An indexing disc brings steel plates from an operator's hand to a gripper. Datum: the axis, at the face of the hub below.

- Hub: a 20 mm spigot, 5 mm high, and four M4 screws from above on a 40 mm circle, at 45 degrees to x.
- Plates: 25 x 30 x 2 mm, 14 g, with a tab 11 x 14 mm on one 30 mm side. Four places at 90 degrees, the first at 45. The plate's middle lies 51 mm out, its underside 5.5 mm up, the tab outward.
- Gripper: its fingertips come in to 68 mm from the axis, take the tab from above and below, and lift 4 mm.
- A sensor flag is screwed on from below with M3 at x = -38, y = ±3.5.

It turns 90 degrees in 0.65 s. Plates must neither shift nor need clamping by hand. A hand may press with 50 N. Twenty a year.

The gripper needs the tab free above and below. A 120 mm disc ends 60 mm out, while the tab starts at 63.5, and the fingertips pass 8 mm outside the rim.

Each plate lies in a nest 2.5 mm deep, so the 4 mm lift clears it by 1.5. The nest is open outward and has 0.2 mm of play on its other three sides. Reliefs of 3.5 mm radius free the plate's corners and let a 6 mm cutter in.

Under each nest a 6.1 mm pocket, 3.8 mm deep, takes a 6 x 3 mm magnet 0.8 mm below the plate. It is glued in, or the steel plate would pull it out. At peak speed the plate pulls outward with only 0.014 kg x 0.051 m x (4.8 rad/s)² = 0.017 N. Aluminium does not divert the magnet's field.

The 8 mm thickness leaves 1.7 mm below the pockets and sinks the M4 heads. The blank is turned with its bore, then the nests are milled, and the disc is anodised.

The part in build123d (millimetres):

```python
"""Disc. The origin lies on its axis, 185.5 mm below the hub's face."""

import math
from copy import copy
from itertools import product as every
from build123d import *

UP, DOWN, RIGHT, LEFT, REAR, FRONT = (0, 0, 1), (0, 0, -1), (1, 0, 0), (-1, 0, 0), (0, 1, 0), (0, -1, 0)
HERE, CUT = Location(), Mode.SUBTRACT
PITCH = {3: 0.5, 4: 0.7, 5: 0.8, 6: 1, 8: 1.25, 12: 1.75, 16: 1.5, 22: 1.5, 24: 1.5}
CLEARANCE = {3: 3.4, 4: 4.5, 5: 5.5, 6: 6.6, 8: 9}
COUNTERBORE = {3: 6.2, 4: 7.8, 5: 9.5, 6: 11, 8: 14}
LENGTHS = (5, 6, 8, 10, 12, 14, 16, 20, 25, 30, 35, 40, 45, 50, 55, 60)
DRILL_POINT = math.tan(math.radians(20))  # height of a 140 degree point over its radius
LEAD_IN = 0.4
OVERTRAVEL = 1  # a pad meets the part this far before its cylinder's end, so that the whole air force bears on it


def pm(half, middle=0):
    return (middle - half, middle + half)


def grid(*axes):
    return list(every(*(a if isinstance(a, (tuple, list)) else (a,) for a in axes)))


def ring(radius, count, first=0):
    return [(radius * math.cos(a), radius * math.sin(a)) for a in (math.radians(first + 360 * k / count) for k in range(count))]


def facing(spot, way, across=None):
    """A place at spot, with its z along way and its x along across."""
    return Location(Plane(spot, x_dir=across, z_dir=way))


class Bolts:
    """Like screws through a piece that is thick. Spots lie on the joint face, and way points to the heads.
    into: thickness of a piece that is tapped through; deep: the most thread that a screw may take."""

    def __init__(self, head, d, thick, way, spots, sunk=False, into=None, deep=None):
        self.head, self.d, self.thick, self.into = head, d, thick, into
        self.sunk = d + 0.5 if sunk is True else float(sunk)
        self.grip = thick - self.sunk
        self.length = max(n for n in LENGTHS if n - self.grip <= (deep or min(into or 2 * d, 2 * d)) + 0.01)
        self.thread = math.ceil(2 * (self.length - self.grip + 1.5 * PITCH[d])) / 2
        self.seats = [facing(spot, way) for spot in spots]

    def on(self, *places):
        other = copy(self)
        other.seats = [place * own for place in places for own in self.seats]
        return other

    def only(self, *numbers):
        other = copy(self)
        other.seats = [self.seats[k] for k in numbers]
        return other


def caps(*a, **k):
    return Bolts("Cap", *a, **k)


def buttons(*a, **k):
    return Bolts("Button", *a, **k)


def oblong(u, v, radius=0):
    return [(a, b, radius) if radius else (a, b) for a, b in ((u[0], v[0]), (u[1], v[0]), (u[1], v[1]), (u[0], v[1]))]


def turned(profile, places=(HERE,), mode=Mode.ADD):
    """Revolves (radius, z) corners about the z of each place."""
    section = Face(Wire.make_polygon([(r, 0, z) for r, z in profile]))
    with Locations(*places):
        add(Solid.revolve(section, 360, Axis.Z), mode=mode)


def rod(d, length, way, spots, mode=Mode.ADD):
    with Locations(*[facing(spot, way) for spot in spots]):
        Cylinder(d / 2, length, align=(Align.CENTER, Align.CENTER, Align.MIN), mode=mode)


def stepped(start, steps, bore=0, edge=LEAD_IN, lead=0):
    """The profile of a round piece with (diameter, end) steps along z; its outer corners are chamfered by edge, and its bore by lead."""
    corners, z = [(bore / 2 + lead, start)], start
    for k, (d, end) in enumerate(steps):
        before, after = steps[k - 1][0] if k else 0, steps[k + 1][0] if k + 1 < len(steps) else 0
        corners += [(d / 2 - edge, z), (d / 2, z + edge)] if d > before and edge else [(d / 2, z)]
        corners += [(d / 2, end - edge), (d / 2 - edge, end)] if d > after and edge else [(d / 2, end)]
        z = end
    return corners + [(bore / 2 + lead, z)] + ([(bore / 2, z - lead), (bore / 2, start + lead)] if lead else [])


def drill(*sets):
    """Clearance holes, with their counterbores or countersinks."""
    for b in sets:
        r, top = CLEARANCE[b.d] / 2, b.thick
        if b.head == "Countersunk":
            mouth = [(r, top - (1.12 * b.d - r)), (1.12 * b.d, top)]
        else:
            mouth = [(r, b.grip), (COUNTERBORE[b.d] / 2, b.grip), (COUNTERBORE[b.d] / 2, top)] if b.sunk else [(r, top)]
        turned([(0, 0), (r, 0), *mouth, (0, top)], b.seats, CUT)


def tap(*sets):
    """Tapped holes; a blind one is drilled deeper than its thread."""
    for b in sets:
        r, core, floor = b.d / 2, (b.d - PITCH[b.d]) / 2, b.thread + math.ceil(4 * PITCH[b.d]) / 2
        end = [(r, -b.into), (0, -b.into)] if b.into else [(r, -b.thread), (core, -b.thread), (core, -floor), (0, -floor - core * DRILL_POINT)]
        turned([(0, 0), (r, 0), *end], b.seats, CUT)


def point(place, spot=(0, 0, 0)):
    return [round(v, 3) + 0.0 for v in (place * Pos(*spot)).position]


def heading(place, way=UP):
    return [round(v, 5) + 0.0 for v in (place * Pos(*way)).position - place.position]


WIDTH, DEPTH = 1020, 700
PROFILE = 40
FRAME_Z = (100, 520)
DECK_T = 15
DECK_Z = FRAME_Z[1] + DECK_T
HALF = PROFILE / 2
MID_Z = sum(FRAME_Z) / 2
BACK_T = 3
GUSSET_OUT = 18
PANEL_IN = HALF - GUSSET_OUT
LEFT_PANEL = facing((-WIDTH / 2 + PANEL_IN, DEPTH / 2, MID_Z), LEFT, FRONT)
RIGHT_PANEL = facing((WIDTH / 2 - PANEL_IN, DEPTH / 2, MID_Z), RIGHT, REAR)
REAR_PANEL = facing((0, DEPTH - PANEL_IN, MID_Z), REAR, LEFT)
BACK = facing((0, DEPTH - PROFILE - BACK_T, MID_Z), FRONT, RIGHT)  # x right, y up, z out of the plate
DIN_Y = 105
DUCT_Y = 0
DUCT_W = 40
DUCT_H = 60
DUCT_PITCH = 20
ON_RAIL = {  # x, width, height, depth
    "Breaker": (340, 54, 82, 70), "Mains filter": (280, 52, 90, 62), "Contactor": (220, 54, 78, 86), "Safety relay": (160, 48, 100, 112),
    "Power supply": (90, 64, 124, 113), "Fuse block": (30, 32, 72, 58), "PLC": (-80, 180, 90, 75), "Terminal strip": (-280, 210, 60, 48)}
LOW_ROW_Y = -50
EARTH_STUD = (6.5, 1, 8)
LINE_Y = 190
DECK = Pos(0, LINE_Y, DECK_Z)
BLANK_X, BLANK_Y, BLANK_T = 25, 30, 2  # the part: a mild steel terminal plate, taped over its top and round its whole front edge
PULLEY_Z = 112
PULLEY_D = 47
BELT_T = 1.5
BELT_TOP = PULLEY_Z + PULLEY_D / 2 + BELT_T
HEAD_X = 70
SWIVEL_X = 193
DISC_X = 317
HEAD = DECK * Pos(HEAD_X, 0)
HEAD_STROKE = 59
TAPE_Z = BELT_TOP + BLANK_T - OVERTRAVEL + HEAD_STROKE  # underside of the pad, raised
CYLINDER_TOP = 477
CYLINDER_D = 22
EJECTOR_Y = (62, 76)
EJECTOR_Z = (355, 425)
SLIDE_STROKE = 50
LIFT_STROKE = 4
GRIP_Z = TAPE_Z - BLANK_T / 2 - LIFT_STROKE  # lifted, the finger pads give by the tape's thickness
DISC_D = 120
DISC_Z = (185.5, 193.5)
DISC_PILOT = 20
MAGNET = (6, 3)
MAGNET_GAP = 0.8
NEST_R, NEST_Z, NEST_PLAY, NEST_TURN = DISC_X + HEAD_X + SLIDE_STROKE - 2 * SWIVEL_X, GRIP_Z - BLANK_T / 2, 0.2, 45
NESTS = [Rot(0, 0, NEST_TURN + 90 * k) * Pos(NEST_R, 0, NEST_Z) for k in range(4)]
OUTPUT_TOP = 172
FLAG_R = 58
FLAG_T = 1.5
FLAG_AT = Pos(-FLAG_R, 0, DISC_Z[0])
DISC_BOLTS = caps(4, DISC_Z[1] - OUTPUT_TOP, UP, [(*p, OUTPUT_TOP) for p in ring(20, 4, 45)], sunk=True)
FLAG_BOLTS = buttons(3, FLAG_T, DOWN, grid(20, pm(3.5), 0), into=DISC_Z[1] - DISC_Z[0])
HEAD_PISTON = CYLINDER_TOP - 22
LUG_END = (0, 18, 3)
PANEL_EARTHS = [panel * facing((x, 60, 0), DOWN, RIGHT) for panel, x in ((LEFT_PANEL, -100), (RIGHT_PANEL, 100), (REAR_PANEL, 380))]
BAND_Z = (HEAD_PISTON - 15, HEAD_PISTON - HEAD_STROKE - 12)
CABLES = []
FREE_TERMINALS = grid(list(range(-380, -219, DUCT_PITCH)), (13, 19, 25, 31))
LEAD = (2.6, "#d4d4d0 rubber")
EARTH_WIRE = (3, "#9cb82c plastic")


def at(spot, way=None, body="frame", place=DECK):
    return [body, Vector(point(place, spot)), Vector(heading(place, way)).normalized() if way else None]


def via(*spots, body="frame"):
    return [at(spot, body=body) for spot in spots]


def aimed(way):
    """Where no direction is given, a cable runs halfway between those of the spans on either side."""
    spans = [(b[1] - a[1]).normalized() for a, b in zip(way, way[1:])]
    return [[body, spot, aim or (spans[max(k - 1, 0)] + spans[min(k, len(spans) - 1)]).normalized()] for k, (body, spot, aim) in enumerate(way)]


def cable(kind, *ways):
    through = [[body, [round(v, 1) for v in spot], [round(v, 3) for v in aim]] for body, spot, aim in aimed(sum(ways, []))]
    CABLES.append({"d": kind[0], "finish": kind[1], "through": through})


def band(d, place, way=DOWN):
    return [at((-d / 2 - 4, 0, -7 if way == DOWN else 15), way, place=place)]


def from_lug(place, body="frame", lift=0):
    return [at(LUG_END, REAR, body, place * Pos(0, 0, lift))]


def terminal(name, x, z=22):
    """From the duct, through one of its slots, into a device above or below it."""
    side, y = (1, DIN_Y - ON_RAIL[name][2] / 2) if name in ON_RAIL else (-1, LOW_ROW_Y)
    return [at((x, DUCT_Y + side * (DUCT_W / 2 - 4), z), (0, side, 0), place=BACK), at((x, y, z), (0, side, 0), place=BACK)]


def into_duct(name, x, z=22):
    return [at((x, DUCT_Y - 8, DUCT_H + 25), DOWN, place=BACK), *terminal(name, x, z)]


def next_input():
    return into_duct("Terminal strip", *FREE_TERMINALS.pop(0))


EJECTOR_FOOT, JUNCTION_FOOT = ([[at((x, y, EJECTOR_Z[0]), UP, place=HEAD)] for x, y in grid((-61, -54), ys)] for ys in (sum(EJECTOR_Y) / 2, (83, 88, 93)))
UNDER_COVER = [[at((x, 48, 279), REAR), at((x, y, 305), UP)] for x, y in ((16, 67), (11, 76), (6, 76))]
for z, way, foot in zip(BAND_Z, UNDER_COVER[1:], (3, 0)):
    cable(LEAD, band(CYLINDER_D, HEAD * Pos(0, 0, z)), via((36, -4, z - 24), (10, 6, z - 58), (5, 22, 296)), way, JUNCTION_FOOT[foot])
for place, way in zip(PANEL_EARTHS, ([(-470, 470, 310)], [(470, 460, 320), (300, 480, 400), (-150, 500, 370)], [(-400, 686, 316), (-427, 662, 302), (-420, 590, 298)])):
    cable(EARTH_WIRE, from_lug(place, lift=EARTH_STUD[1]), [at(spot, place=HERE) for spot in way], next_input())

back, side, relief = -BLANK_X / 2 - NEST_PLAY, BLANK_Y / 2 + NEST_PLAY, 3.5
with BuildPart() as part:
    turned(stepped(DISC_Z[0], [(DISC_D, DISC_Z[1])], DISC_PILOT, lead=LEAD_IN))
    with BuildSketch() as nest:
        Polygon(*oblong((back, BLANK_X), pm(side)), align=None)
        with Locations(*grid(back, pm(side - relief))):
            Circle(relief)  # the part's corners are free
    extrude([face.moved(place) for place in NESTS for face in nest.faces()], DISC_Z[1] - NEST_Z, dir=UP, mode=CUT)
    rod(MAGNET[0] + 0.1, MAGNET[1] + MAGNET_GAP, DOWN, [point(place) for place in NESTS], CUT)
    drill(DISC_BOLTS)
    tap(FLAG_BOLTS.on(FLAG_AT))

result = part.part
```
